- Carries one of two pivots of a hand-opened hatch, hidden behind a cabinet door's skin.
- Datum: the upright pivot axis; x outward, y toward the hatch.
- Door: mild steel sheet. The skin's inner face is at x = 5.5 and its edge at y = -9; a flange's inner face is at y = -31.5.
- Hatch, shut: outer face at x = 7. Its edge flange fills y = -7 to -5.5 and reaches in to x = -8. It must swing out freely and stop at 90°.
- The pivot is a shoulder screw with 8 mm of M5 thread, entering from above.
- Load: a 2.5 kg hatch, centre of mass at y = 201, plus 30 N pressed down at its free edge, y = 409. The two pivots are 320 mm apart.
- Inward, 40 mm is free.
- 120 a year, dry indoor air.

The pivot lies inside the hatch's own edge, so the hinge has to reach round the hatch's flange. That makes it a gooseneck, laser cut from 10 mm S235 plate and welded to the door.

- **Foot:** it fills the door's corner and touches both skin and flange, which locates it for welding.
- **Recess:** the flange's tip swings at √(8² + 7²) = 10.6 mm from the axis. The recess walls stand 13 mm off, so 2.4 mm is left.
- **Stop:** at 90° the flange's inner face lies at x = -5.5. The eye has a flat exactly there, so no separate stop is needed.
- **Height:** 10 mm takes the whole 8 mm of screw thread.

The load pulls sideways on each pivot with (25 x 201 + 30 x 409) / 320 = 54 N. In the 10 x 10 mm neck, 18 mm from the axis, that gives 54 x 18 / 167 = 6 N/mm². If one hinge carries the whole 55 N downward, that adds 55 x 18 / 167 = 6 N/mm² in bending, and twists the neck with 55 x 18 / 208 = 5 N/mm² in shear. Strength does not set the size.

The part in build123d (millimetres):

```python
"""Hatch hinge. A gooseneck, welded into the door's corner. Two carry the hatch at its pivot edge"""

import math
from build123d import *

WIDTH = 1000
SIDE = WIDTH / 2
SHEET, GAP = 1.5, 2  # skin thickness, which is also its bend radius; gap between panels
RIGHT = (1, 0, 0)
BACK = (0, 1, 0)
UP = (0, 0, 1)
CUT = Mode.SUBTRACT


def outline(corners):
    """A face through corners (u, v) or (u, v, radius)."""
    points, spans = [Vector(*c[:2]) for c in corners], []
    for k, (corner, p) in enumerate(zip(corners, points)):
        radius = corner[2] if len(corner) > 2 else 0
        a, b = (points[k - 1] - p).normalized(), (points[(k + 1) % len(points)] - p).normalized()
        if radius:
            half = math.acos(a.dot(b)) / 2
            leg, sag = radius / math.tan(half), radius / math.sin(half) - radius
            spans.append([p + a * leg, p + (a + b).normalized() * sag, p + b * leg])
        else:
            spans.append([p])
    edges = []
    for span, following in zip(spans, spans[1:] + spans[:1]):
        if len(span) == 3:
            edges.append(Edge.make_three_point_arc(*span))
        if (following[0] - span[-1]).length > 1e-6:
            edges.append(Edge.make_line(span[-1], following[0]))
    return Face(Wire(edges))


def slab(axis, corners, start, end, mode=Mode.ADD):
    """Extrudes an outline along an axis: corners are (y, z) for "x", (x, z) for "y" and (x, y) for "z"."""
    plane, way = {"x": (Plane.YZ, RIGHT), "y": (Plane.XZ, BACK), "z": (Plane.XY, UP)}[axis]
    face = outline(corners).moved(Pos(Vector(way) * min(start, end)) * plane.location)
    extrude(face, amount=abs(end - start), dir=way, mode=mode)


def pose(at, way=UP, x=None):
    """The place whose z axis points along way."""
    return Plane(origin=at, z_dir=way, x_dir=x or (RIGHT if abs(way[0]) < 1e-9 else (-way[1], way[0], 0))).location


def rods(d, starts, way, length, mode=Mode.ADD):
    with Locations(*[pose(at, way) for at in starts]):
        Cylinder(d / 2, length, align=(Align.CENTER, Align.CENTER, Align.MIN), mode=mode)


def disc(d, z0, z1, x=0, y=0, mode=Mode.ADD):
    rods(d, [(x, y, min(z0, z1))], UP, abs(z1 - z0), mode)


def bore(d, z0, z1, x=0, y=0):
    disc(d, z0, z1, x, y, CUT)


FRONT_SEAM_Y = 250
HINGE_X = SIDE - 7
EDGE = GAP / 2  # a panel's edge from its seam
HATCH_Y0 = 275
HATCH_HINGE_Y, HATCH_HINGE_H = HATCH_Y0 + GAP + SIDE - HINGE_X, 10

skin, flange = SIDE - HINGE_X - SHEET, FRONT_SEAM_Y + EDGE + SHEET - HATCH_HINGE_Y
eye, sweep, back = 5, 13, 23
with BuildPart() as hinge:
    slab("z", [(-skin, -eye, 5.2), (eye, -eye, eye), (eye, back, 8), (-back, back, 12), (-back, flange), (skin, flange, 3), (skin, -sweep),
               (-sweep, -sweep, 5), (-sweep, sweep, 3.5), (-skin, sweep, 3.5)], -HATCH_HINGE_H, 0)
    bore(5, -HATCH_HINGE_H, 0)

result = hinge.part
```
